- The curved wall of a grinding wheel's guard, open toward the work.
- Datum: wheel axis; z 0 at the rear face of the guard's back plate, z forward; 0° toward the work, 90° up.
- Wheel: 200 mm, z 18.5 to 50.5, 2.2 kg at 2,800 rpm. The arbor ends at z 72.
- Back plate: 10 mm thick, radius 106.7, with M5 threads in its edge at z 5, at 90, 135, 180, 225 and 310°.
- Front plate: 3 mm steel, radius 110, joined permanently at z 75.
- Opening: from 319° through 0° to 67°.
- Spark plate: 46 mm disc on an M6 stud at 90°, z 40, adjusted from outside and locked by a nut. With a new wheel its top is at radius 103.6.
- Must hold the pieces if the wheel bursts.
- Sparks, grit. 300 a year.

The wheel stores about ½ x 0.011 kg m² x (293 rad/s)² = 470 J, so the rim must be tough and weldable. I use 3 mm mild steel: laser cut flat, rolled to 110 mm outside radius, welded to the front plate and painted. Whether 3 mm holds a burst wheel still has to be tested.

The inner radius of 107 mm slips over the back plate with 0.3 mm to spare, and clears the spark plate at its highest setting. The 75 mm depth leaves 3 mm in front of the arbor.

The fixing holes lie only 5 mm from the rim's rear edge. An ear of 10 mm radius round each moves that edge to two screw diameters from the hole's centre.

The M6 hole for the spark stud is tapped straight into the sheet. Three threads are enough for setting, as the outside nut does the locking.

The model, in CadQuery:

```python
"""Guard rim."""

import math

import cadquery as cq

CLEARANCE = {3: 3.4, 4: 4.5, 5: 5.5, 6: 6.6, 8: 9, 10: 10.2, 12: 13}
GUARD_R = 110
GUARD_T = 3
GUARD_L = 75
BACK_T = 10
GUARD_FROM = 67
GUARD_TO = 319
GUARD_SCREWS, EAR_R = (90, 135, 180, 225, 310), 10  # an ear on the rim keeps each screw two diameters from the edge
SPARK_Y = 40


def facing(angle):
    """The workplane on the axis at screw height whose normal points out at that angle."""
    a = math.radians(angle)
    return cq.Workplane(cq.Plane((0, 0, BACK_T / 2), (0, 0, 1), (math.cos(a), math.sin(a), 0)))


def make_ring(bore, outside, thickness):
    return cq.Workplane("XY").circle(outside / 2).circle(bore / 2).extrude(thickness)


guard = (
    cq.Workplane("XZ")
    .moveTo(GUARD_R - GUARD_T, 0)
    .lineTo(GUARD_R, 0)
    .lineTo(GUARD_R, GUARD_L)
    .lineTo(GUARD_R - GUARD_T, GUARD_L)
    .close()
    .revolve(GUARD_TO - GUARD_FROM, (0, 0), (0, 1))
    .rotate((0, 0, 0), (0, 0, 1), GUARD_FROM)
)

# the ears
ear_ring = make_ring(2 * (GUARD_R - GUARD_T), 2 * GUARD_R, EAR_R).translate((0, 0, -EAR_R))
for angle in GUARD_SCREWS:
    ear = facing(angle).circle(EAR_R).extrude(2 * GUARD_R).intersect(ear_ring)
    guard = guard.union(ear, clean=False)

for angle in GUARD_SCREWS:
    screw_hole = facing(angle).workplane(offset=GUARD_R).circle(CLEARANCE[5] / 2).extrude(-5)
    guard = guard.cut(screw_hole, clean=False)

spark_hole = cq.Workplane("XZ", origin=(0, GUARD_R, SPARK_Y)).circle(3).extrude(5)
result = guard.cut(spark_hole, clean=False)
```
